At the far end of a ball-screw axis, a plate closes the aluminium channel, supports the screw's free end and stops the carriage if it overruns. From the channel's mounting face and middle, the screw is 30 mm up and ends 7.5 mm beyond the channel, with a 6 x 13 x 5 mm ball bearing clipped on it; the channel is 48 mm wide and 40 mm high, with M3 threads at ±19.75 mm, 31 mm up, and ±16.5 mm, 4 mm up; two push-in bumpers with stems 4.4 mm wide and 4 mm long belong at ±9 mm, 24 mm up; and a cover strip 31 mm wide ends on the plate, its underside at 43.4 mm and its two screw holes at ±7 mm, 5 mm beyond the channel. The longest channel is 432 mm and works at 10 to 40 °C, the carriage can press on the bumpers with 3 x 362 N of peak thrust plus up to 88 N of weight, and two axes on each of 60 machines take 120 a year.

The screw is steel and the channel aluminium. Over 30 K the channel grows 432 x 11e-6 x 30 = 0.14 mm more than the screw, so the bearing here must be free to slide. Its seat is a plain 13 mm bore, 8.5 mm deep, which leaves 1 mm beyond the screw's end. The last 1.5 mm of the plate stays closed and keeps dirt out.

The plate is milled from 6061-T6 bar, 10 mm thick, and powder coated, with the bearing's seat, the threads and the face to the channel masked: a coat of 0.06 mm or more in the seat would keep the bearing out. The plate follows the channel's outline and rises 3.4 mm above it, where two M3 threads hold the cover strip at its height.

Blind holes 4 mm wide and 5 mm deep take the bumpers' stems and leave 5 mm of metal behind them. A push of 3 x 362 + 88 = 1,174 N, 20 mm above the lower pair of M3 screws, pulls on each of the upper two with 1,174 x 20 / 27 / 2 = 435 N.

The model, in CadQuery:

```python
"""Slim end plate."""

import cadquery as cq

SIDES = (-1, 1)
COARSE = {3: 0.5}
CLEAR = {3: 3.4}
LEAD_IN = 0.5
COVER_T = 0.61
END_T = 10
BUMPER_Z = 24
BUMPER_STEM_LENGTH, BUMPER_STEM_HOLE = 4, 4

# Slim
half, shoulder, ledge, top, high = 24, 22.5, 19.5, 40, 44
cover, axis = 31, 30
ports, port_d = [(19.75, 31), (16.5, 4)], 3
floating = (6, 13, 5)
bumper = 9
cover_bolt, cover_bolt_d, cover_bolt_depth = 7, 3, 5.5

# The right half of the plate's outline, from the mounting face up to the cover strip.
flank = [
    (half, 0),
    (half, ledge),
    (shoulder, ledge + 2.5),
    (shoulder, top - 5),
    (shoulder - 3.5, top),
    (cover / 2, high - COVER_T),
]
end_section = flank + [(-x, z) for x, z in reversed(flank)]

plate = (
    cq.Workplane("XZ")
    .polyline(end_section)
    .close()
    .extrude(-END_T)
    .edges("|Y and <Z")
    .fillet(1)
    .edges("|Y")
    .edges(cq.selectors.BoxSelector((-half, 0, ledge + 2.4), (half, END_T, ledge + 2.6)))
    .fillet(7)
)

# A bored seat with its lead-in.
plate = (
    plate.moveTo(0, axis)
    .circle(floating[1] / 2)
    .cutBlind(-(END_T - 1.5))  # H7 for a bearing to ISO 15, which floats in it
    .faces("<Y")
    .edges(cq.selectors.NearestToPointSelector((0, 0, axis)))
    .chamfer(LEAD_IN)
)

plate = (
    plate.pushPoints([(side * x, z) for x, z in ports for side in SIDES])
    .circle(CLEAR[port_d] / 2)
    .cutBlind(-END_T)
    .pushPoints([(side * bumper, BUMPER_Z) for side in SIDES])
    .circle(BUMPER_STEM_HOLE / 2)
    .cutBlind(-(BUMPER_STEM_LENGTH + 1))
)

# Blind threads, drilled two pitches deeper.
pitch = COARSE[cover_bolt_d]
bolts = [(side * cover_bolt, 0) for side in SIDES]
plate = (
    plate.copyWorkplane(cq.Workplane("XY", origin=(0, END_T / 2, high - COVER_T)))
    .pushPoints(bolts)
    .circle(cover_bolt_d / 2)
    .cutBlind(-cover_bolt_depth)
    .pushPoints(bolts)
    .circle((cover_bolt_d - pitch) / 2)
    .cutBlind(-(cover_bolt_depth + 2 * pitch))
)

result = plate
```
